While a microplate is shaken, a sprung lever on its drawer pushes it into one corner of the nest. When the drawer is fully out, the lever must let go by itself.

All positions are from the pivot, a 4 mm shoulder screw with 3.2 mm under its head.

- Roller: a ball bearing, 7 mm outside, on a 3 mm pin under the lever, 35.1 mm right and 46.1 mm ahead. It touches the plate's corner diagonally.
- Force on the plate: 1 to 5 N.
- Spring: 5 mm outside, 3.8 mm inside, 6.7 N. It pushes backward, 18 mm left of the pivot, and ends 3 mm ahead of it.
- A fixed lug on the drawer begins 4.2 mm behind the pivot, at the spring's side.
- At full reach a wall comes to 10.5 mm behind the pivot. It begins 44 mm to the right.
- The chamber's side comes as near as 51.5 mm to the right.
- Wiped with 70% ethanol; 1,000 a year.

Three arms do the work: one for the roller, one for the spring and a tail that meets the wall. All lie in one plane, so I laser cut the lever from 3 mm stainless steel 304, which bears ethanol. The pivot and pin holes are finished by drilling and reaming, since they need a close fit.

The spring acts at 18 mm and the roller at 57 mm, so the plate feels 6.7 x 18 / 57 = 2.1 N.

The tail's front edge stands 8.2 mm behind the pivot, so the wall pushes it back by 2.3 mm at full reach. At 44 mm from the pivot that turns the lever by 3°, and the roller backs off about 3 mm. The tail ends at 49 mm: 5 mm of it overlaps the wall, and 2.5 mm is left to the chamber's side. With no plate in the nest the spring turns the lever about 3° the other way, against the lug; the tail then reaches 49.7 mm, and 1.8 mm is left.

A tongue, 2 mm wide and 9 mm long, enters the spring and keeps it in place. The roller's arm ends 6.6 mm wide, narrower than the roller, so only the roller touches the plate.

The model, in FreeCAD:

```python
"""Clamp lever, from above: x to the right and y to the rear of the nest's middle, z up from the lever's underside. The pivot is at PIVOT."""

import math

import FreeCAD as App
import Part
from FreeCAD import Vector

Z = Vector(0, 0, 1)
EJECT_GAP = 2.3
PLATE = (127.76, 85.48)
PLATE_R = 3.18
NEST = (128.4, 86.2)
NEST_Z = 4
REACH = 100.5
PLATE_AT = Vector((PLATE[0] - NEST[0]) / 2, (PLATE[1] - NEST[1]) / 2, NEST_Z)
PIVOT = (30, 90)
LEVER_T = 3
SPRING_X = 12
SPRING_YS = (72, 87)
ROLLER_D = 7
ROLLER_AT = Vector(PLATE_AT.x + PLATE[0] / 2 - PLATE_R, PLATE_AT.y + PLATE[1] / 2 - PLATE_R, 0) + Vector(1, 1, 0).normalize() * (PLATE_R + ROLLER_D / 2)


def rounded(points, radii):
    """A polygon; radii has one corner radius for each corner."""
    points = [Vector(x, y, 0) for x, y in points]
    corners = []
    for i, (point, r) in enumerate(zip(points, radii)):
        if not r:
            corners.append((point,))
            continue
        back = (points[i - 1] - point).normalize()
        ahead = (points[(i + 1) % len(points)] - point).normalize()
        half = back.getAngle(ahead) / 2
        inward = (back + ahead).normalize()
        reach = r / math.tan(half)
        corners.append((point + back * reach, point + inward * (r / math.sin(half) - r), point + ahead * reach))
    edges = []
    for i, corner in enumerate(corners):
        edges.append(Part.LineSegment(corners[i - 1][-1], corner[0]).toShape())
        if len(corner) == 3:
            edges.append(Part.Arc(*corner).toShape())
    return Part.Face(Part.Wire(edges))


along = (ROLLER_AT - Vector(PIVOT[0], PIVOT[1], 0)).normalize() * 3.3
(x0, y0, _), (x1, y1, _) = (ROLLER_AT + along + Z.cross(along) * side for side in (-1, 1))
tail, seat = REACH - EJECT_GAP, SPRING_YS[1]
outline = [(x0, y0), (x1, y1), (42, 84), (50, tail), (79, tail), (79, tail + 7), (32, tail + 5), (22, seat + 6), (SPRING_X - 4, seat + 6),
           (SPRING_X - 4, seat), (SPRING_X - 1, seat), (SPRING_X - 1, seat - 9), (SPRING_X + 1, seat - 9), (SPRING_X + 1, seat), (22, seat)]
part = rounded(outline, (3, 3, 6, 3, 1, 1, 6, 3, 1, 1, 0, 0.5, 0.5, 0, 3)).extrude(Z * LEVER_T)
part = part.cut(Part.makeCylinder(3 / 2, LEVER_T, ROLLER_AT))
part = part.cut(Part.makeCylinder(4.05 / 2, LEVER_T, Vector(PIVOT[0], PIVOT[1], 0)))

result = part
Part.show(result)
```
